In a gripper's toggle, this part joins one piston rod to two links that spread the jaws' tails. The rod's axis is the datum. The rod is 25 mm thick, stands 10 mm out of the cylinder's face when fully in, and has an M12 thread in its end. The links are 15 mm thick, have eyes of 12 mm radius, and swing on 14 mm pins with a 35.6 mm grip, 27 mm to each side of the axis. Above and below stand two cheeks, 42.5 mm from the axis, each with a greased way 12.1 mm wide and 4.5 mm deep. The rod pulls with 2.18 kN over 19.8 mm, a link pushes with up to about 8.8 kN on the work and 12.2 kN at the end of the stroke, and a side load of 2.2 kN must not reach the rod. Ten are made a year.

The side load decides the shape. Two horns, 12 mm wide and reaching 46.5 mm from the axis, run 4 mm deep in the cheeks' ways. Each takes 1.1 kN on 24 x 4 mm, or 11 MPa, and the rod only pulls.

I mill the whole part from a block of C45, reaming the eyes in line before slotting the forks. The 15.6 mm slots leave ears 10 mm thick, so a pin under 12.2 kN bears with 12,200 / (2 × 10 × 14) = 44 MPa. The slots end 0.5 mm behind the links' eyes.

A socket 25.1 mm wide and 9.5 mm deep drops over the rod. With the rod fully in, the yoke stops 0.5 mm short of the cylinder's face, and the toggle stays short. An M12 countersunk screw comes from the front, with about 8 mm of steel left between its cone and the socket.

The part in CadQuery (millimetres):

```python
"""Yoke. Turned over, the load lies on one jaw and pushes the yoke aside with 2.2 kN: the horns carry this into the cheeks, past the piston rod."""

import cadquery as cq

CLEAR = {3: 3.4, 4: 4.5, 5: 5.5, 6: 6.6, 8: 9, 10: 11, 12: 13.5}
SUNK_HEAD = 2.24  # ISO 10642 head, in diameters
LEAD_IN = 0.5
CLAMP_CYLINDER = dict(bore=80, stroke=20, side=98, length=63.5, holes=77, thread=0, rod=25, out=10, rod_screw=12, rod_thread=20, boss=0, ports=(16, 20))
FORK_H = 35.6
FORK_SLOT = 15.6
FORK_PLAY = 0.5
LINK_R = 12
LINK_PIN_D = 14
FORK_DEPTH = 2 * LINK_R + FORK_PLAY
YOKE_T = 2 * LINK_R
YOKE_PIN_Y = 27
YOKE_HORN_W = 12
YOKE_HORN_Z = 46.5
YOKE_SOCKET_D = CLAMP_CYLINDER["rod"] + 0.1
YOKE_SOCKET = CLAMP_CYLINDER["out"] - FORK_PLAY
ORIGIN = [(0, 0)]


def bored(body, plane, points, d):
    """A seat with its lead-in."""
    return body.copyWorkplane(plane).pushPoints(points).cskHole(d, d + 2 * LEAD_IN, 90)


def countersunk(body, plane, points, d):
    return body.copyWorkplane(plane).pushPoints(points).cskHole(CLEAR[d], SUNK_HEAD * d, 90)


YOKE_PINS = [(0, side * YOKE_PIN_Y) for side in (1, -1)]

horns = cq.Workplane("XY").box(YOKE_T, YOKE_HORN_W, 2 * YOKE_HORN_Z)
slots = (
    cq.Workplane("XY")
    .pushPoints([(0, side * (YOKE_PIN_Y + LINK_R)) for side in (1, -1)])
    .box(YOKE_T, 2 * FORK_DEPTH, FORK_SLOT)
)
socket = (
    cq.Workplane("YZ", origin=(-YOKE_T / 2, 0, 0))
    .circle(YOKE_SOCKET_D / 2)
    .extrude(YOKE_SOCKET)
)

piece = (
    cq.Workplane("XY")
    .slot2D(2 * YOKE_PIN_Y + YOKE_T, YOKE_T, 90)
    .extrude(FORK_H / 2, both=True)
    .union(horns)
    .cut(slots)
)
piece = bored(piece, cq.Workplane("XY", origin=(0, 0, FORK_H / 2)), YOKE_PINS, LINK_PIN_D)
piece = piece.cut(socket)
piece = countersunk(piece, cq.Workplane("YZ", origin=(YOKE_T / 2, 0, 0)), ORIGIN, 12)

result = piece
```
